A 58 kg battery has to stand high in the body of a driverless truck. Please design what it stands on.

Take the bulkhead's rear face and the truck's centreline as datum. Two upright plates, 6 mm thick, rise from the deck with their outer faces 196 mm either side of the centreline. Their top edges run from the bulkhead back to 215 mm. The battery is 200 mm deep and 600 mm wide, centred 105 mm behind the bulkhead. Its feet are 4 mm thick and take four M8 x 12 screws from above, at 35 and 175 mm back and 320 mm to each side. The body's cover comes in to 374 mm from the centreline at the rear ends of the uprights' top edges.

Allow for three times the battery's weight when the truck crosses joints in the floor. Build rate: 200 a year.

The uprights and the bulkhead already give three lines of support, so a flat plate welded to them is enough. It is laser-cut from S235, 215 mm deep to match the uprights and 690 mm wide.

The width comes from the battery's feet: the screws sit 320 mm out, and the plate goes 25 mm further. Its ends overhang the uprights. With half of three times the battery's weight on each end's screws, 854 N acts 124 mm out. On a section 215 x 8 mm that gives 46 MPa, without counting the bulkhead weld.

The 8 mm thickness also takes the threads. An M8 x 12 screw passes the 4 mm foot and fills the plate without coming out below, so no nuts have to be held from underneath. The rear corners have a 15 mm radius.

CAD program (CadQuery, mm):

```python
"""Battery shelf.

x runs to the rear, and the bulkhead's rear face lies at x = 251. The truck's centreline is y = 0, and the shelf's underside z = 0.
"""

import cadquery as cq

BODY_X = 245
BULKHEAD_T = 6
INSIDE_X = BODY_X + BULKHEAD_T
SHELF_T = 8
SHELF_Y = 345
SHELF_BACK = 466
BATTERY_X = 356
BATTERY_SCREWS = (140, 640)

shelf = (
    cq.Workplane("XY")
    .moveTo((INSIDE_X + SHELF_BACK) / 2, 0)
    .rect(SHELF_BACK - INSIDE_X, 2 * SHELF_Y)
    .extrude(SHELF_T)
    .edges("|Z and >X")
    .fillet(15)
)
screws = (
    cq.Workplane("XY", origin=(BATTERY_X, 0, 0))
    .rect(*BATTERY_SCREWS, forConstruction=True)
    .vertices()
    .circle(8 / 2)
    .extrude(SHELF_T)
)

result = shelf.cut(screws)
```
